Close the back of a lift mast 1,270 mm wide, and carry the electrical connections there. Measure from the mast's near side and from the floor.

- M6 threads in the corner posts at 105 and 1,165 mm across, at heights 215, 740, 1,270 and 1,795; and on three ties at 635 mm, at heights 215, 1,135 and 1,795. All lie in one plane.
- Each post has a 50 mm cable inlet, 48 mm from its side at height 160, which must stay open.
- Connection box: 400 x 200 mm, about 5 kg, centred at 500 / 480, four M6 screws on 350 x 150 mm.
- Stop button at 635 / 1,230, two M4 screws 40 mm apart.
- Two 11 mm cables enter the mast at 620 / 700.
- The mast is serviced from its front, so this part stays on.
- 40 a year, indoors.

All the fixing points lie in one plane and the cover is seldom removed, so a flat sheet without folds is enough. It is laser-cut from 2 mm DC01 and powder-coated.

It measures 1,096 x 1,660 mm, which is 18 mm past the outer screws at the sides and 40 mm past them above and below. The sides therefore stop 14 mm short of the cable inlets.

Eleven 6.6 mm holes fix it. The three on the ties hold the middle, where a sheet this wide would otherwise drum and give. The stop button sits 95 mm above the middle one, so a hard push hardly bends the sheet.

Four more 6.6 mm holes carry the box and two of 4.5 mm the button. A 60 mm hole takes a grommet, with room to pass both cables and their bend.

CAD program (build123d, mm):

```python
"""Rear cover."""

from collections import namedtuple
from build123d import *

MAST_W = 1270
COVER_T = 2
TIE_H = 80
TIE_Z = (215, 1135, 1795)
REAR_SCREW_Y, REAR_SCREW_Z = 105, (215, 740, 1270, 1795)
CARRIER_Y = 620
Gland = namedtuple("Gland", "wall u v d")  # wall: 1 or -1 for a long side, where v is the height, 0 for the back; d: its cable
Case = namedtuple("Case", "w h depth glands")
GLAND_PITCH, GLAND_ROWS = 38, {  # room for a socket wrench on each
    28: {"lift motor": 13, "lift brake": 8, "level": 5, "infeed motor": 11, "encoder": 6, **{f"limit {k}": 5 for k in range(4)}, "earth": 5},
    66: {"load 0": 5, "load 1": 5, "truck": 5, "pallet 0": 5, "pallet 1": 5, "infeed stop": 7, "raised motor": 11, "raised stop": 7, "pallet 2": 5, "pallet 3": 5}}
BASE_BOX = Case(400, 200, 110, {
    **{name: Gland(-1, GLAND_PITCH * (4.5 - k), v, d) for v, row in GLAND_ROWS.items() for k, (name, d) in enumerate(row.items())},
    "mast stop": Gland(1, -20, 28, 7), "power": Gland(1, -101, 66, 11), "signals": Gland(1, -139, 66, 11)})
BASE_BOX_AT = (500, 480)
STOP_BUTTON_AT = (635, 1230)
LOOP_AT = (CARRIER_Y, 700)
STATION_PAIR = [(side * 20, 0) for side in (-1, 1)]
CUT = Mode.SUBTRACT


def corners(w, h):
    return [(a * w / 2, b * h / 2) for a in (-1, 1) for b in (-1, 1)]


def at_x(x):
    """The plane of y and z."""
    return Plane.YZ.offset(x)


def block(xs, ys, zs, mode=Mode.ADD):
    """A block between three pairs of limits."""
    with Locations((sum(xs) / 2, sum(ys) / 2, sum(zs) / 2)):
        Box(*(abs(b - a) for a, b in (xs, ys, zs)), mode=mode)


def boss(plane, d, length, points=((0, 0),), mode=Mode.ADD):
    """Cylinders that stand on a plane."""
    with Locations(*[plane.location * Pos(*p) for p in points]):
        Cylinder(d / 2, length, align=(Align.CENTER, Align.CENTER, Align.MIN), mode=mode)


def holes(plane, d, depth, points=((0, 0),)):
    """Holes from a face that lies in the plane."""
    boss(plane.offset(-depth), d, 2 * depth, points, CUT)


REAR_SCREWS = [(y, z) for y in (REAR_SCREW_Y, MAST_W - REAR_SCREW_Y) for z in REAR_SCREW_Z] + [(MAST_W / 2, z) for z in TIE_Z]


def box_screws(case):
    return corners(case.w - 50, case.h - 50)


with BuildPart() as cover:  # it carries the wiring and stays on, as the mast is served from its open front
    block((-COVER_T, 0), (REAR_SCREW_Y - 18, MAST_W - REAR_SCREW_Y + 18), (TIE_Z[0] - TIE_H / 2, TIE_Z[-1] + TIE_H / 2))
    holes(at_x(0), 6.6, COVER_T, REAR_SCREWS)
    holes(at_x(0), 6.6, COVER_T, [(BASE_BOX_AT[0] + u, BASE_BOX_AT[1] + v) for u, v in box_screws(BASE_BOX)])
    holes(at_x(0), 4.5, COVER_T, [(STOP_BUTTON_AT[0] + u, STOP_BUTTON_AT[1]) for u, _ in STATION_PAIR])
    holes(at_x(0), 60, COVER_T, [LOOP_AT])

result = cover.part
```
